Technicians reach a humanoid robot's chest electronics from behind, so this cover must come off with one driver and go back on without adjustment.

- Datum: middle of the hip axis; y back, z up.
- In front it meets the chest's shell at y = 0, where the trunk is about 310 mm wide.
- The frame's rear face is at y = 63, with M3 threads at x = ±85, z = 242 and 442.
- Shoulder drums of 96 mm turn about z = 502 from x = ±194 outward; the upper arms begin at x = ±235.
- A round neck, 73 mm across, rises at y = 21. Its collar is 77 mm across where it passes the shell's top, and has a flange that reaches 4 mm under the shell's edge.
- Warm air from the boards must get out.
- The robot may be pushed or leaned on from behind.
- 100 a year; the budget for tools is small.

Four hollow posts make this shell a service door. They grow from its wall to the frame at y = 63, 13 mm across at the foot. Each has a well of 8.5 mm down to a 3 mm floor, where an M3 × 6 screw holds. The heads lie deep out of sight, a long driver finds them by itself, and a push on the back goes through the posts into the frame.

The shell is ABS, 3 mm thick, moulded in a soft tool and painted. It is widest at the seam and tapers backward, so it draws in one direction, posts and wells included.

Six slots of 94 × 4 mm, between z = 390 and 449, let the warm air out high on the back. They are cut along the same direction as the draw. The top edge is notched round the neck with a 39 mm radius, which leaves 0.5 mm round the collar. The sides flare out to x = ±206 over the drums, clear of the arms.

CAD program (CadQuery, mm):

```python
"""Back shell."""

import math
import cadquery as cq

CLEARANCE = {2: 2.4, 2.5: 2.9, 3: 3.4, 4: 4.5, 5: 5.5, 6: 6.6, 8: 9}  # ISO 273, medium
MOULD_DRAFT = math.tan(math.radians(1))
SHOULDER_Z = 502
NECK_Y = 21
CHEST_LEVELS = {  # widest and highest at the seam, y = 0, so that both shells draw
    140: [(0, -102), (48, -101), (92, -98), (128, -92), (146, -76), (153, -50), (158, 0), (153, 50), (147, 76), (130, 96), (104, 102), (70, 104), (0, 105)],
    290: [(0, -121), (49, -119), (92, -110), (128, -96), (145, -77), (152, -50), (157, 0), (152, 50), (146, 75), (129, 95), (103, 102), (70, 105), (0, 106)],
    420: [(0, -137), (50, -135), (92, -115), (126, -94), (143, -73), (150, -48), (155, 0), (150, 50), (144, 75), (128, 94), (102, 102), (70, 105), (0, 106)],
    590: [(0, -152), (51, -150), (92, -116), (123, -88), (139, -68), (147, -45), (153, 0), (148, 50), (143, 75), (127, 94), (101, 102), (70, 105), (0, 106)],
}
CHEST_CREASES = (1, 11)
CHEST_ROOF = {
    0: [(-175, 358), (-136, 419), (-100, 480), (-63, 532), (-32, 559), (2, 570), (52, 557), (85, 532), (114, 480), (134, 419), (150, 358)],
    70: [(-175, 358), (-134, 420), (-99, 479), (-61, 530), (-32, 555), (2, 566), (51, 553), (84, 529), (113, 479), (134, 420), (150, 358)],
    150: [(-150, 358), (-114, 420), (-80, 480), (-50, 530), (-28, 551), (0, 558), (39, 551), (68, 530), (96, 480), (118, 420), (138, 358)],
    195: [(-126, 358), (-97, 420), (-69, 480), (-48, 531), (-27, 550), (0, 556), (30, 550), (53, 531), (75, 480), (97, 420), (118, 358)],
    220: [(-114, 358), (-89, 420), (-66, 480), (-47, 531), (-26, 550), (0, 556), (26, 550), (47, 531), (65, 480), (85, 420), (107, 358)],
}
FLARE = ((110, 80, 68), (215, 55, 53))  # out to the shoulder, round below and under the roof above: x, half its depth, and how far it hangs under the axis
FLARE_END, FLARE_BLEND = 206, 36
HEM = [(0, 158), (45, 163), (95, 181), (135, 193), (170, 195)]  # x, z along the front
HEM_BEAD = ((3.5, 3.5), (6.5, 2.3), (10.5, -1.6))  # a rolled lip: height over the hem, and how far it stands proud there
CHEST_R = 6
FRAME_Y = 60
BRACE = 3.04
BRACE_SCREWS = (232, 342, 452)
BRACE_DIAGONAL = (108, 127)
BACK_BOSS = 85
SHELL_WALL = 3
NECK_D = 73
NECK_NOTCH = {0: NECK_D / 2 + 3, 1: (NECK_Y, NECK_D / 2 + 2.5)}  # half the width at the seam, and centre and radius round the neck


def inset(points, wall):
    """Points of a run from the front round the left side to the back, moved inward by wall."""
    padded = [(-points[1][0], points[1][1]), *points, (-points[-2][0], points[-2][1])]
    moved = []
    for a, p, b in zip(padded, points, padded[2:]):
        first = (cq.Vector(*p) - cq.Vector(*a)).normalized()
        second = (cq.Vector(*b) - cq.Vector(*p)).normalized()
        way = (first + second).normalized()
        moved.append((p[0] - way.y * wall / way.dot(first), p[1] + way.x * wall / way.dot(first)))
    return moved


def contour(z, half, creases, wall=0):
    """An outline through the points of its left half and their mirror images, with a crease at the points named. z: its level, or a height for each point."""
    heights = z if isinstance(z, list) else [z] * len(half)
    left = [cq.Vector(x, y, height) for (x, y), height in zip(inset(half, wall), heights)]
    loop = left + [cq.Vector(-p.x, p.y, p.z) for p in left[-2:0:-1]]
    marks = [*creases, *(len(loop) - k for k in creases[::-1]), len(loop) + creases[0]]
    return cq.Wire.assembleEdges(
        [cq.Edge.makeSpline([loop[k % len(loop)] for k in range(a, b + 1)]) for a, b in zip(marks, marks[1:])]
    )


def stack(levels, creases, wall=0):
    """A symmetric solid through level outlines {z: half outline}."""
    return cq.Solid.makeLoft([contour(z, half, creases, wall) for z, half in levels.items()])


def roof(ribs, floor, wall=0):
    """All that lies under a symmetric surface through ribs {x: [(y, z), ...]}, down to floor."""
    wires = []
    for x in sorted({side * x for x in ribs for side in (1, -1)}):
        rib, points = ribs[abs(x)], []
        for k, (y, z) in enumerate(rib):
            way = (cq.Vector(*rib[min(k + 1, len(rib) - 1)]) - cq.Vector(*rib[max(k - 1, 0)])).normalized()
            points.append(cq.Vector(x, y + way.y * wall, z - way.x * wall))
        rest = [points[-1], cq.Vector(x, points[-1].y, floor), cq.Vector(x, points[0].y, floor), points[0]]
        crest = cq.Edge.makeSpline(points, parameters=[float(k) for k in range(len(points))])
        wires.append(cq.Wire.assembleEdges([crest, *(cq.Edge.makeLine(a, b) for a, b in zip(rest, rest[1:]))]))
    return cq.Solid.makeLoft(wires)


def shoulder_flare(side, wall):
    wires, top = [], max(CHEST_LEVELS) + 5
    for x, half, drop in FLARE:
        below = [
            cq.Vector(side * x, (half - wall) * math.cos(turn), SHOULDER_Z + (drop - wall) * math.sin(turn))
            for turn in map(math.radians, range(180, 361, 20))
        ]
        above = [cq.Vector(side * x, half - wall, z) for z in (SHOULDER_Z + 22, SHOULDER_Z + 50, top)]
        run = [*(cq.Vector(p.x, -p.y, p.z) for p in above[::-1]), *below, *above]
        curve = cq.Edge.makeSpline(run, parameters=[float(k) for k in range(len(run))])
        wires.append(cq.Wire.assembleEdges([curve, cq.Edge.makeLine(run[-1], run[0])]))
    return cq.Solid.makeLoft(wires, True)


def hem_height(x):
    (x0, z0), (x1, z1) = next(span for span in zip(HEM, HEM[1:]) if x < span[1][0])
    return z0 + (z1 - z0) * (x - x0) / (x1 - x0)


def hem_bead(wall):
    (low, lower), (high, upper), *_ = CHEST_LEVELS.items()
    wires = [contour(low - 1, lower, CHEST_CREASES, wall - HEM_BEAD[0][1])]
    for rise, proud in HEM_BEAD:
        heights = [(hem_height(x) if y < 0 else HEM[-1][1]) + rise - 0.4 * wall for x, y in lower]
        half = [
            [u + (v - u) * (z - low) / (high - low) for u, v in zip(a, b)]
            for a, b, z in zip(lower, upper, heights)
        ]
        wires.append(contour(heights, half, CHEST_CREASES, wall - proud))
    wires.append(contour(max(heights) + 10, lower, CHEST_CREASES, wall + 8))
    return cq.Solid.makeLoft(wires, True)


def under_shoulder(edge):
    middle = edge.positionAt(0.5)
    return 400 < middle.z < SHOULDER_Z and FLARE[0][0] < abs(middle.x) < FLARE_END


def chest_skin(wall=0):
    """The flares blend into the trunk, and one roof runs over all from shoulder to shoulder."""
    skin = (
        cq.Workplane(obj=stack(CHEST_LEVELS, CHEST_CREASES, wall))
        .union(cq.Workplane(obj=shoulder_flare(1, wall)))
        .union(cq.Workplane(obj=shoulder_flare(-1, wall)))
    )
    skin = skin.edges().filter(under_shoulder).fillet(FLARE_BLEND + wall)
    skin = skin.intersect(cq.Workplane(obj=roof(CHEST_ROOF, 100, wall)))
    if not wall:
        skin = (
            skin.faces(cq.selectors.NearestToPointSelector((0, 0, 570)))
            .edges()
            .filter(lambda edge: abs(edge.positionAt(0.5).x) < FLARE[1][0] - 1)
            .fillet(CHEST_R)
        )
    return skin


def back_half():
    """A drafted box that runs from the seam, y = 0, to the back, between the shoulders' openings."""
    wires = []
    for y in (0.1, 160):
        x = FLARE_END - y * MOULD_DRAFT
        low, high = min(CHEST_LEVELS) + 1 + y * math.tan(math.radians(3)), 600
        corners = [(x, low), (x, high), (-x, high), (-x, low)]
        wires.append(cq.Wire.makePolygon([cq.Vector(u, y, v) for u, v in corners], close=True))
    return cq.Workplane(obj=cq.Solid.makeLoft(wires, True))


def hem_cut():
    """All under the lower edge of the back shell."""
    z, fall = HEM[-1][1], 200 * MOULD_DRAFT
    return (
        cq.Workplane("YZ")
        .polyline([(0, z), (200, z - fall), (200, 100 - fall), (0, 100)])
        .close()
        .extrude(HEM[-1][0], both=True)
    )


def neck_notch():
    """Two circles and the tangents between them."""
    seam, (y, radius) = NECK_NOTCH[0], NECK_NOTCH[1]
    v = (seam - radius) / y
    u = math.sqrt(1 - v**2)
    return (
        cq.Workplane("XY", origin=(0, 0, 500))
        .moveTo(radius * u, y + radius * v)
        .threePointArc((0, y + radius), (-radius * u, y + radius * v))
        .lineTo(-seam * u, seam * v)
        .threePointArc((0, -seam), (seam * u, seam * v))
        .close()
        .extrude(99)
    )


def taper(d, length, start=0):
    """A post or a pin that grows down -z with its draft."""
    height = length - start
    return cq.Solid.makeCone(
        d / 2, d / 2 + 0.6 * height * MOULD_DRAFT, height, cq.Vector(0, 0, -start), cq.Vector(0, 0, -1)
    )


BRACE_MID = BRACE_SCREWS[1]


def feet():
    """Four places on the bars of a brace."""
    rise = round(BACK_BOSS * BRACE_DIAGONAL[1] / BRACE_DIAGONAL[0])
    return cq.Workplane("XZ", origin=(0, FRAME_Y + BRACE, BRACE_MID)).rarray(2 * BACK_BOSS, 2 * rise, 2, 2)


def make_back_shell():
    bosses = feet().eachpoint(lambda place: taper(13, 60).moved(place), True)
    # the ways of the back shell's screws
    wells = feet().eachpoint(lambda place: taper(8.5, 60, SHELL_WALL).moved(place), True)
    holes = feet().circle(CLEARANCE[3] / 2).extrude(-SHELL_WALL)
    vents = (
        cq.Workplane("XZ", origin=(0, 90, 0))
        .pushPoints([(0, z) for z in range(392, 450, 11)])
        .slot2D(94, 4)
        .extrude(-30)
    )
    form = chest_skin().union(cq.Workplane(obj=hem_bead(0))).intersect(back_half())
    room = chest_skin(SHELL_WALL).union(cq.Workplane(obj=hem_bead(SHELL_WALL))).cut(bosses)
    return form.cut(room).cut(hem_cut()).cut(neck_notch()).cut(wells).cut(holes).cut(vents)


result = make_back_shell()
```
